- Splits one air supply to five digits, lying across the back of the wrist on an exercise glove.
- Four finger tubes leave toward the fingers, side by side. The thumb's tube leaves at the thumb end, and the supply hose comes in at the other end.
- Tubes: rubber, 7 mm outside, 4 mm bore. Hose: rubber, 7.5 mm outside, 4 mm bore. The hose gets tugged as the patient moves, and the part passes that pull on to the tubes.
- Nothing else carries the part; it hangs on its tubes.
- Space across the wrist: 65 mm.
- Air from -80 to +120 kPa. All digits together grow by about 33 mL in 3 s; to fill them from full suction to full pressure takes about 170 mL of free air.
- Keep it light. 50,000 a year.

A straight gallery with a comb of four branches suits tubes that all leave one way. The branches are 9.5 mm apart, so 7 mm tubes have 2.5 mm between them. Over both end barbs the part is 55 mm long.

Polypropylene is light and moulds well with core pins. The gallery is cored from both ends: the longer pin is 30.5 mm on a 2 mm tip, where a single pin would be 55 mm. All bores widen by half a degree a side toward their mouths. The narrowest is 1.9 mm, at the foot of each branch.

Tube barbs are 4.8 mm at the crest. The hose's barb is 5.4 mm, because that one takes the whole tug. Most of a pull along the gallery goes on into the thumb's tube, which lies in line with the hose; the finger tubes leave sideways and merely bend. The thumb's lower barb is thus a weak spot, and so is every joint beyond it. The glove's wrist must hold the hose fast, with some slack between there and this part, so that the tug doesn't reach the barbs. The gallery is 7 mm thick on the thumb's half and 8 mm toward the hose, with an 8 mm band at the thumb's end.

The part in CadQuery (millimetres):

```python
"""Manifold. A gallery along y: the hose at one end, the thumb at the other, the fingers on its side."""

import cadquery as cq

DRAFT = 1
STUB_D = 6
BARB_L, BARB_CONE, BARB_TIP, BARB_D, BARB_NECK, AIR_D = 5.5, 3.5, 4.1, 4.8, 4.4, 2.2
HOSE_BARB = 0.3  # the hose is tugged: its barb stands so much higher
COMB_D, COMB_PITCH, COMB_PORT = 7, 9.5, 5
COMB_BAND_D, COMB_BAND_L, COMB_STEP = 8, 1.5, 0.5  # a band at the thumb's end, and the thicker length from behind the middle to the hose
COMB_TOP, COMB_BOTTOM = 19, 25  # the gallery toward the thumb and toward the hose


def barb(shoulder, more=0):
    """Half of a barb's outline, (x, r), from its shoulder outward."""
    crest = shoulder + BARB_L - BARB_CONE
    return [(shoulder, (BARB_NECK + more) / 2), (crest - 0.3, (BARB_NECK + more) / 2), (crest, BARB_D / 2 + more), (shoulder + BARB_L, BARB_TIP / 2)]


def port(shoulder, d):
    """A stub along x with its barb."""
    outline = [(0, 0), (shoulder + BARB_L, 0), *barb(shoulder)[::-1], (shoulder, d / 2), (0, d / 2)]
    return cq.Workplane("XY").polyline(outline).close().revolve(360, (0, 0, 0), (1, 0, 0))


def air_bore(start, length, d=AIR_D):
    """A passage that widens a little from the plane to its mouth, so that its core pin draws."""
    return start.circle(d / 2).extrude(length, taper=-DRAFT / 2)


COMB_WAYS = {name: (1.5 - k) * COMB_PITCH for k, name in enumerate(("index", "middle", "ring", "little"))}


def gallery_bores():
    """From each end to the middle."""
    return [air_bore(cq.Workplane(plane), reach + BARB_L, AIR_D - 0.2) for plane, reach in (("ZX", COMB_TOP), ("XZ", COMB_BOTTOM))]


def branch_bores():
    return [air_bore(cq.Workplane("YZ", origin=(0, y, 0)), COMB_PORT + BARB_L, AIR_D - 0.3) for y in COMB_WAYS.values()]


branch, top, bottom = port(COMB_PORT, STUB_D - 1), barb(COMB_TOP), barb(COMB_BOTTOM, HOSE_BARB)
bores, band = [*gallery_bores(), *branch_bores()], COMB_TOP - COMB_BAND_L
gallery = [(COMB_TOP, COMB_BAND_D), (band, COMB_BAND_D), (band, COMB_D), (-COMB_STEP, COMB_D), (-COMB_STEP, COMB_BAND_D), (-COMB_BOTTOM, COMB_BAND_D)]
outline = [(0, top[-1][0]), *[(-r, y) for y, r in top[::-1]], *[(-d / 2, y) for y, d in gallery], *[(-r, -y) for y, r in bottom], (0, -bottom[-1][0])]
comb = cq.Workplane("XY").polyline(outline).close().revolve(360, (0, 0, 0), (0, 1, 0))
for y in COMB_WAYS.values():
    comb = comb.union(branch.translate((0, y, 0)))
for bore in bores:
    comb = comb.cut(bore)

result = comb
```
